Wires cross a robot joint through its hollow motor shaft. A tube must guide them, turn with the joint's output and carry the output encoder's ring.

Datum: the tube's output end, z 0.

- Output flange: bore Ø10, z 0 to 12; the tube must stay fixed in it.
- O-ring, 10 mm bore and 1 mm cord, at z 13.3.
- Lip seal for Ø10, z 43.4 to 46.4, turning with the motor at up to 3,000 rpm.
- Steady bearing, 10 mm bore, z 93.4 to 97.4, also in the motor shaft. It must not load the shaft lengthwise.
- Encoder ring, 10 mm bore, z 105 to 108, locked by an M2 cone-point screw at 210°. Its height is set at assembly, within 0.7 mm each way.

The motor shaft's bore is Ø12. Plugs 7.8 mm over their corners pass through the tube. Grease surrounds its middle. 6,000 a year.

A 7.8 mm plug inside and a 10 mm bearing outside leave little wall. I take 0.5 mm, with a 9 mm bore, in hard-drawn 304 tube sawn to 108 mm.

The outside is ground to two sizes. The foot is Ø10.03 over the flange's 12 mm, so it presses in and stays. From there on it is Ø9.99, which slides in the steady bearing and leaves the motor shaft free lengthwise. The lip seal needs a ground surface too, since it rubs at π × 0.010 × 50 = 1.6 m/s.

The head has to pass O-ring, seal and bearing without cutting them. A 20° lead-in 0.8 mm long brings it down to Ø9.4, and the foot has a shorter one to enter the flange.

A slot 1.2 mm wide and 3 mm deep in the head takes the encoder screw's cone. It fixes the ring's angle and still lets it move up or down. Tumbling removes the burrs before grinding, but grinding sharpens the slot's edges again, and they run 2.2 mm past the lead-in, where they could cut O-ring and seal. So they are stoned after grinding, and a plug fills the slot while the greased head goes through O-ring, seal and bearing.

CAD program (CadQuery, mm):

```python
"""Large wire tube. Z 0 is here the axis of the joint's side port, 70 mm above the tube's output end, which lies at z -70."""

import math
import cadquery as cq

SEAM = 1  # between a housing and the link that its output turns
FIT = 0.01  # on the short pilots of output bearing and bearing carrier, and on the wire tube
SHOULDER = 1.6
TUBE_WALL, TUBE_GRIP, TUBE_SLOT, TUBE_SLOT_DEPTH = 0.5, 0.03, 1.2, 3  # the wire tube, by which its foot is tight, and the slot in its head
TUBE_NOSE, TUBE_TOE, TUBE_TAPER = 0.8, 0.6, math.tan(math.radians(20))  # its lead-ins: the head's (ISO 3601-2) starts under the fitted O-ring's bore, the foot's enters the flange
BOARD = 1.6
READ_HEIGHT, READ_GAP = 1, 0.5
OUTPUT_RING = 3
SET_SCREW_ANGLE = 210

output_end, band = 60, 8.5
roller_width = 14
spline_width = 6.5
cup_length = 21.4
stack, coil, coil_room = 13, 4.5, 3
ball_width, seal_width = 7, 4
tube_d = 10
carrier, lower_post = 3, 11

# levels along the axis, from the output to the lid
face = -output_end
port_depth = band + 0.5
flange0 = face - SEAM - port_depth
race0, ring0 = face + 0.5, face + 1
case0 = ring0 + roller_width
spline0 = case0 + cup_length
spline1 = spline0 + spline_width
seal0 = spline1 + 0.7
seal1 = seal0 + seal_width
front0 = seal1 + SHOULDER
front1 = front0 + ball_width
stack0 = front1 + 1.2
stack1 = stack0 + stack
carrier0 = stack1 + coil + coil_room
carrier1 = carrier0 + carrier
board0 = carrier1 + lower_post
board1 = board0 + BOARD
output_ring0 = board1 + READ_HEIGHT + READ_GAP
tube1 = output_ring0 + OUTPUT_RING

# across the axis
tube_journal = tube_d - FIT  # slides in its steady bearing, and so leaves the motor shaft to its preload
tube_tip = tube_journal - 2 * TUBE_NOSE * TUBE_TAPER
bore = tube_d - 2 * TUBE_WALL

# the foot in the output flange, and the journal for seal, bearing and encoder ring
foot_d, foot_top = tube_d + TUBE_GRIP, race0 + 1.5
toe_d = foot_d - 2 * TUBE_TOE * TUBE_TAPER

tube = (
    cq.Workplane("XZ")
    .polyline([
        (bore / 2, flange0),
        (toe_d / 2, flange0),
        (foot_d / 2, flange0 + TUBE_TOE),
        (foot_d / 2, foot_top),
        (tube_journal / 2, foot_top),
        (tube_journal / 2, tube1 - TUBE_NOSE),
        (tube_tip / 2, tube1),
        (bore / 2, tube1),
    ])
    .close()
    .revolve(360, (0, 0, 0), (0, 1, 0))
)

# gives the encoder ring its angle, and 0.7 each way to set its gap
slot = (
    cq.Workplane("XY")
    .box(tube_d / 2, TUBE_SLOT, 2 * TUBE_SLOT_DEPTH)
    .translate((tube_d / 2, 0, tube1))
    .rotate((0, 0, 0), (0, 0, 1), SET_SCREW_ANGLE)
)

result = tube.cut(slot)
```
